One cross-frame per aircraft, 100 a year, for a UAV body. It ties hull, deck, floors and bay walls together and stops the fuel tank in a hard landing. Datum: centre line, belly level.

Inside the skins the body is flat at z 2 for about 77 each side and curves up from there (z 14 at x ±110), widest at z 164 (about 159 each side), and flat on top at z 206. These 3 mm pieces end in your frame with 3 mm tenons:
- payload plate, z 14.5, tenons 24 wide at x ±55
- its side beams, x ±88.5, tenons 20 high at z 31
- floor, z 105.5, tenons 24 wide at x ±45
- bay walls, x ±93.5, tenons 24 high at z 152

The tank's foam pad presses on x ±60, z 42–63 with 206 N. A hatch latch hangs on M3 screws at x 14 and 48, z 186. About a dozen leads and hoses, up to 6 mm, pass at |x| under 60, z 130–161, and at |x| 114–132, z 126–150.

The plate, beams, floor and walls all arrive as tenons, so a flat sheet with slots can hold them. I laser-cut it from 3 mm birch plywood and varnish it. The slots have 0.1 mm of glue room on each side and set floors and walls square without a jig.

The tank decides where the frame may be open. Between payload plate and floor there are 88 mm of free height. Taking 206 N at the middle of a 120 mm wide strip gives about 25 MPa. Three-ply birch of this thickness bears some 60 MPa along its face grain but only some 10 MPa across it, so the frame must be cut with the face grain upright, from plate to floor. A window there would cut that strip, so the area behind the pad stays solid.

The windows lie above the floor: one of 150 × 46 mm in the middle and one of 34 × 40 mm on each side. They pass the leads where they run and save weight. Their rounded corners spare the wood and the cables. Two 3.4 mm holes take the latch.

CAD program (CadQuery, mm):

```python
"""Front frame, laid flat: x to port from the centre line, y up from belly level (the brief's z), z toward the nose from the middle of the sheet."""

import math
import cadquery as cq

BOND = 0.1
PLY = 3
M3_CLEAR = 3.4
WALL = 1.5
BODY = [(-734, 102, 4, 10, 100, 98, 3, 92), (-722, 107, 15, 30, 103, 98, 8, 79), (-690, 115, 31, 58, 106, 98, 24, 62),
        (-640, 126, 47, 90, 112, 101, 48, 43), (-520, 158, 64, 132, 130, 113, 87, 17), (-430, 177, 72, 148, 145, 125, 102, 8),
        (-300, 193, 77, 157, 159, 141, 110, 2), (-130, 207, 81, 161, 174, 163, 113, 0.2), (0, 213, 82, 160, 181, 172, 111, 0.2),
        (270, 220, 80, 145, 175, 165, 101, 0.2), (450, 222, 76, 130, 169, 159, 88, 14), (640, 221, 64, 114, 163, 153, 72, 48),
        (760, 218, 56, 101, 160, 152, 60, 76), (880, 212, 48, 82, 159, 152, 47, 106)]
FRONT_FRAME_Y = -117
PAYLOAD_Z = 14.5
CENTRE_FLOOR_Z = 105.5
PAYLOAD_T = 3
TENON = 24
TENON_X = {"payload": 55, "centre": 45}
BAY_X = 93.5
BAY_TENON_Z = 152
PAYLOAD_BEAM = dict(x=88.5, height=30)
LATCH_X = 31
LATCH_Z = 186


def between(rows, at):
    """The row at this station, on smooth curves through the rows that never overshoot them."""
    k = max(0, min(sum(r[0] <= at for r in rows) - 1, len(rows) - 2))
    step = rows[k + 1][0] - rows[k][0]
    t = min(max((at - rows[k][0]) / step, 0), 1)
    past = at - rows[k][0] - t * step

    def slope(j, i):
        near = [(rows[m + 1][i] - rows[m][i]) / (rows[m + 1][0] - rows[m][0]) for m in (j - 1, j) if 0 <= m < len(rows) - 1]
        return 2 * near[0] * near[-1] / (near[0] + near[-1]) if near[0] * near[-1] > 0 else 0

    return [(1 + 2 * t) * (1 - t) ** 2 * rows[k][i] + t * (1 - t) ** 2 * step * slope(k, i) + t * t * (3 - 2 * t) * rows[k + 1][i]
            + t * t * (t - 1) * step * slope(k + 1, i) + past * slope(k + (past > 0), i) for i in range(1, len(rows[0]))]


def flank(rows, y, inset, upper):
    """Half a faceted section: the control points of crease, facet and shoulder, from the flat outward."""
    def corners(at):
        top, crease, half, shoulder, chine, belly, bottom = between(rows, at)
        knee = shoulder if upper else chine - 0.12 * (chine - bottom)
        level, flat = (top, crease) if upper else (bottom, belly)
        return [cq.Vector(0, level), cq.Vector(flat, level), cq.Vector(half - 0.07 * abs(knee - chine), knee), cq.Vector(half, chine)]

    c, ahead, behind = corners(y), corners(y - 1), corners(y + 1)
    ways = [(b - a).normalized() for a, b in zip(c, c[1:])]
    inward = [cq.Vector(w.y, -w.x) * (1 if upper else -1) for w in ways]
    shift = [n * (inset * math.hypot(1, n.dot(behind[k] + behind[k + 1] - ahead[k] - ahead[k + 1]) / 4)) for k, n in enumerate(inward)]

    def meet(k):
        return c[k] + shift[k - 1] + ways[k - 1] * ((shift[k] - shift[k - 1]).dot(inward[k]) / ways[k - 1].dot(inward[k]))

    run = (c[2] - c[1]).Length
    first, second = (0.05 * run, 0.2 * run) if upper else (min(0.24 * run, 0.45 * c[1].x), 0.1 * run)
    rim = c[3] + shift[2] - ways[2] * (shift[2].y / ways[2].y)
    points = [c[1] - ways[0] * first + shift[0], meet(1), c[1] + ways[1] * first + shift[1],
              c[2] - ways[1] * second + shift[1], meet(2), rim - (c[3] - c[2]) * 0.2]
    return [(p.x, p.y) for p in points]


def section(rows, y, inset=0):
    """A whole section, this far under the skin."""
    upper, lower = flank(rows, y, inset, True), flank(rows, y, inset, False)
    points = [(-x, z) for x, z in reversed(upper)] + upper + lower[::-1] + [(-x, z) for x, z in lower]
    outline = cq.Workplane("XY").moveTo(*points[0]).bezier(points[:3])
    for k in range(3, len(points), 3):
        outline = outline.lineTo(*points[k]).bezier(points[k:k + 3])
    return outline.close()


LATCH_HOLES = [(-17, 0), (17, 0)]
PLATE_TOP = PAYLOAD_Z + PAYLOAD_T / 2
BEAM_SLOT = (PAYLOAD_BEAM["x"], PLATE_TOP + PAYLOAD_BEAM["height"] / 2, PLY, TENON - 4)


def frame_outline(y, thickness=PLY):
    """The inside of the body at a frame, laid flat."""
    slope = max(abs(b - a) / 2 for a, b in zip(between(BODY, y - 1), between(BODY, y + 1)))
    inset = WALL + BOND + 0.9 * slope * thickness / 2
    return section(BODY, y, inset)


def pairs(*features):
    return [(side * x, *rest) for x, *rest in features for side in (1, -1)]


thickness = PLY
slots = pairs((TENON_X["payload"], PAYLOAD_Z, TENON, PAYLOAD_T), BEAM_SLOT, (TENON_X["centre"], CENTRE_FLOOR_Z, TENON, PLY), (BAY_X, BAY_TENON_Z, PLY, TENON))
windows = [(0, 143, 150, 46), *pairs((125, 138, 34, 40))]
bores = [(LATCH_X + x, LATCH_Z, M3_CLEAR) for x, _ in LATCH_HOLES]

piece = frame_outline(FRONT_FRAME_Y).extrude(thickness / 2).mirror("XY", union=True)
for x, y, width, height in slots:
    piece = piece.cut(cq.Workplane("XY").box(width + 2 * BOND, height + 2 * BOND, 2 * thickness).translate((x, y, 0)))
for x, y, width, height in windows:
    window = cq.Workplane("XY").box(width, height, 2 * thickness).edges("|Z").fillet(min(12, width / 3, height / 3))
    piece = piece.cut(window.translate((x, y, 0)))
for x, y, d in bores:
    piece = piece.cut(cq.Workplane("XY").cylinder(2 * thickness, d / 2).translate((x, y, 0)))

result = piece
```
